We need 1,000 a year of the plate that shuts two sliding jaws into a gripper housing. Take the centre of its underside as datum, with y along the jaw travel; sizes in mm.
- It lies on a housing 31.75 (x) by 38.1 (y) with 1.5 x 45° corners.
- Four #5-40 x 5/16 flat-head screws, 82°, on 24.1 by 27, must lie flush and enter the housing by at least 5.
- Two jaw posts pass up through it. They are 15.9 wide in x and reach y ±9.65 when open. Each has a 0.5 radius at its root, which starts level with the plate's underside and rises into the plate's thickness.
- Case-hardened feet slide beneath with 0.03 of play. Their ends never come nearer the centre than y ±12.4.
- A foot can lift either end with 220 N, about 6 off the centreline. The plate must not bend by more than the play.

Greased, indoors.

Stiffness and wear decide this plate. A 16.4 x 19.7 mm window clears the posts by 0.25 mm at the sides and 0.2 mm at full opening, and leaves a strip 9.2 mm wide at each end. At 2.3 mm thick in steel, 220 N bends that strip by about 0.02 mm between its screws, two thirds of the play. Aluminium would bend about three times as far and use up the play.

I choose 420 stainless because it hardens, and hardened feet rub on it. The blank is laser-cut from sheet, countersunk, hardened and ground on both faces. An 0.8 mm chamfer under the window clears the posts' root radius and still leaves 1.75 mm of foot covered at its shortest overlap. The countersinks are 6.75 mm across, which sets the heads flush, and the screws enter the housing by 5.6 mm.

CAD program (CadQuery, mm):

```python
"""Cover."""

import cadquery as cq

INCH = 25.4
BODY_W = 1.25 * INCH
BODY_L = 1.5 * INCH
CORNER = 1.5
COVER_T = 2.3
WINDOW_W = 16.4
WINDOW_L = 19.7
WINDOW_LEAD = 0.8  # underneath; clears the posts' root radius, and 0.5 more round it, where a wheel can't grind the feet
SCREW_X = 24.1
SCREW_Y = 27
SCREW_HOLE = 3.4
SINK_D = 6.75
SINK_ANGLE = 82
SCREW_PLACES = [(sx * SCREW_X / 2, sy * SCREW_Y / 2) for sy in (-1, 1) for sx in (-1, 1)]


def body_plan():
    """The outline that body and cover share."""
    x, y = BODY_W / 2, BODY_L / 2
    half = [(x - CORNER, -y), (x, CORNER - y), (x, y - CORNER), (x - CORNER, y)]
    return half + [(-px, -py) for px, py in half]


cover = (
    cq.Workplane("XY")
    .polyline(body_plan())
    .close()
    .moveTo(0, 0)
    .rect(WINDOW_W, WINDOW_L)
    .extrude(COVER_T)
)
window_edges = cover.faces("<Z").val().innerWires()[0].Edges()
cover = cover.newObject(window_edges).chamfer(WINDOW_LEAD)
cover = (
    cover.faces(">Z")
    .workplane(origin=(0, 0, COVER_T))
    .pushPoints(SCREW_PLACES)
    .cskHole(SCREW_HOLE, SINK_D, SINK_ANGLE)
)

result = cover
```
